A gas spring holds up the bonnet of a tow tractor. This part is its lower pivot, standing on the floor of the battery bay.

Datum: the floor's top face and the spring's upright centre plane, which runs fore and aft. The spring's eye is 12 mm wide and turns on a shoulder screw with an M8 thread, its axis 215 mm above the floor. The part stands on the outboard side of the eye.

The floor is 20 mm thick. It has two 9 mm holes, 36 mm apart fore and aft, 16 mm outboard of the centre plane and evenly spaced about the pivot; only their underside can be reached once the battery is in. The battery's flange ends 5 mm outboard of the plane.

The spring is rated at 650 N with its rod out, and pushes so, steeply down, with the bonnet open. With the bonnet shut the rod is in and squeezes the gas: the spring then pushes with about 900 N, almost level and rearward. Damp air, some spray. 60 a year.

The shut bonnet is the worst case: 900 N, level, 215 mm above the floor, gives 194 N m at the foot. An upright block of 20 × 60 mm flat bar, with its wide side fore and aft, takes that at 16 MPa. It is sawn from S235 stock and zinc-plated, with no weld and no bend.

The 20 mm thickness fills the space from 6 to 26 mm outboard. The eye therefore bears on the block's face, and the battery flange stays 1 mm clear.

Two M8 threads in the base take screws from under the floor. As the block tries to tip over its rear edge, the farther screw sees about 3.8 kN, which is little for M8. The pivot's M8 thread runs through the full 20 mm. The block ends 16 mm above that axis, at 231 mm.

The model, in FreeCAD:

```python
"""Strut foot. The gas spring's lower pivot, screwed on from under the floor.

The origin is the middle of the block's base, on the floor's top face and 16 mm outboard of the spring's centre plane; x points outboard, y to the rear, z up.
"""

import math
import FreeCAD as App
import Part
from FreeCAD import Vector

X = Vector(1, 0, 0)
PITCH = {3: 0.5, 4: 0.7, 5: 0.8, 6: 1, 8: 1.25, 10: 1.5, 12: 1.75, 14: 2, 16: 2, 20: 2.5, 22: 1.5, 24: 1.5, 25: 1.5, 60: 2}


def tan(degrees):
    return math.tan(math.radians(degrees))


FLIP = App.Rotation(X, 180)
BAY_Z = 690
STRUT_LOW = (380, 905)
STRUT_FOOT, STRUT_FOOT_PITCH = (20, 60, STRUT_LOW[1] - BAY_Z + 16), 36


def profile(*steps):
    """The half section of a round piece about z, from steps (diameter, z)."""
    points = [Vector(d / 2, 0, z) for d, z in steps]
    return Part.Face(Part.makePolygon(points + points[:1]))


def tap(d, places, depth):
    """A blind tapped hole under each place, with the drill's run-out and point."""
    core, deep = round(d - PITCH[d], 1), depth + 3 * PITCH[d]
    section = profile((0, 0), (d, 0), (d, -depth), (core, -depth), (core, -deep), (0, -deep - core / 2 / tan(59)))
    hole = section.revolve(Vector(0, 0, 0), Vector(0, 0, 1), 360)
    return [hole.transformed(p.toMatrix()) for p in places]


length, width, height = STRUT_FOOT
foot = Part.makeBox(length, width, height, Vector(-length / 2, -width / 2, 0))
screws = tap(8, [App.Placement(Vector(0, y, 0), FLIP) for y in (-STRUT_FOOT_PITCH / 2, STRUT_FOOT_PITCH / 2)], 13)
pivot = Part.makeCylinder(8 / 2, length, Vector(-length / 2, 0, STRUT_LOW[1] - BAY_Z), X)

result = foot.cut(screws + [pivot])
Part.show(result)
```
